On the back of a drone gimbal's hollow upright, 42 mm wide, a lid has to close the electronics bay and also carry the 195 g gimbal battery, which is changed many times a day and sees 3 g landings. Measured from the centre of the battery's socket, the bay is 37 mm wide and runs from 46 mm below to 52 mm above; M3 threads in the upright lie 15 mm to each side, 50 mm below and 58 mm above. The battery hangs by two aluminium M3 x 8 thumb screws through a 4 mm lug, 12 mm to each side and 42 mm above. The socket has an 11 mm neck only 1.5 mm long in front of a 14 mm flange that bears from inside and is bonded to the lid, and its leads lie coiled behind the lid; 150 a year.

The thumb screws settle the thickness. They come through the battery's lug with 4 mm left, so I make the lid 4 mm thick and tap it right through, with no loose nuts. The battery's 6 N at 3 g is small; the wear comes from frequent changes. Eight turns of M3 cut straight into 6061 would not stand that for long, and aluminium screws gall in them. So the two holes are drilled 3.2 mm and tapped for stainless wire inserts, M3 and 3 mm long, which leaves six turns. The inserts' tangs are broken off before the lid goes on, as the screws pass right through. Aluminium screws would still wear in the inserts, so I ask the designer of the battery's fastening for the same M3 x 8 thumb screws in plated steel.

The socket wants only 1.5 mm of wall. I mill a pocket 2.5 mm deep into the inner face, 36 x 77 mm, and the socket's flange seats on its floor round an 11 mm hole. The pocket also gives the coiled leads more room and takes out weight. It ends below the thumb screws, where the full thickness is needed.

The lid is 42 x 118 mm, flush with the upright's sides. Its four screws are countersunk so that their heads stay clear of the battery. Inner face and holes are cut first, then the outer face.

The part in build123d (millimetres):

```python
"""Upright cover. Closes the bay and carries the gimbal's battery.

x points out of the bay, from the inner face at 126 to the outer face at 130; z points up.
The centre of the battery's socket lies at y = 0, z = 240.
"""

from build123d import *

CLEAR = {2.5: 2.7, 3: 3.2, 4: 4.3, 5: 5.3}
SINK_D = 6.8
UPRIGHT_W = 42
UPRIGHT_BACK = 126
COVER_T, COVER_Z, COVER_SCREWS = 4, (186, 304), [(y, z) for y in (-15, 15) for z in (190, 298)]
PACK_SCREWS = [(-12, 282), (12, 282)]
PACK_PORT_Z = 240
PACK_PORT_D = 11


def aim(origin, z_dir=(0, 0, 1), x_dir=None):
    return Plane(origin, x_dir=x_dir, z_dir=z_dir).location


def rod(start, way, d, length, mode=Mode.ADD):
    with Locations(aim(start, way)):
        Cylinder(d / 2, length, align=(Align.CENTER, Align.CENTER, Align.MIN), mode=mode)


def hole(mouth, way, d, depth):
    rod(mouth, way, d, depth, Mode.SUBTRACT)


def block(x, y, z, radius=0, along=Axis.Z, mode=Mode.ADD):
    """A box between three pairs of coordinates, its edges along one axis rounded."""
    with BuildPart() as box:
        with Locations((sum(x) / 2, sum(y) / 2, sum(z) / 2)):
            Box(abs(x[1] - x[0]), abs(y[1] - y[0]), abs(z[1] - z[0]))
        if radius:
            fillet(box.edges().filter_by(along) if along else box.edges(), radius)
    add(box.part, mode=mode)


half, back = UPRIGHT_W / 2, UPRIGHT_BACK + COVER_T
with BuildPart() as part:
    block((UPRIGHT_BACK, back), (-half, half), COVER_Z, 2, Axis.X)
    block((UPRIGHT_BACK, back - 1.5), (3 - half, half - 3), (197, 274), 5.5, Axis.X, Mode.SUBTRACT)
    hole((UPRIGHT_BACK, 0, PACK_PORT_Z), (1, 0, 0), PACK_PORT_D, COVER_T)
    for y, z in PACK_SCREWS:
        hole((UPRIGHT_BACK, y, z), (1, 0, 0), 3.2, COVER_T)  # drilled size; tapped for M3 wire inserts, 3 long, set from the outer face
    with Locations(*[aim((back, y, z), (1, 0, 0)) for y, z in COVER_SCREWS]):
        CounterSinkHole(CLEAR[3] / 2, SINK_D / 2, counter_sink_angle=90)

result = part.part
```
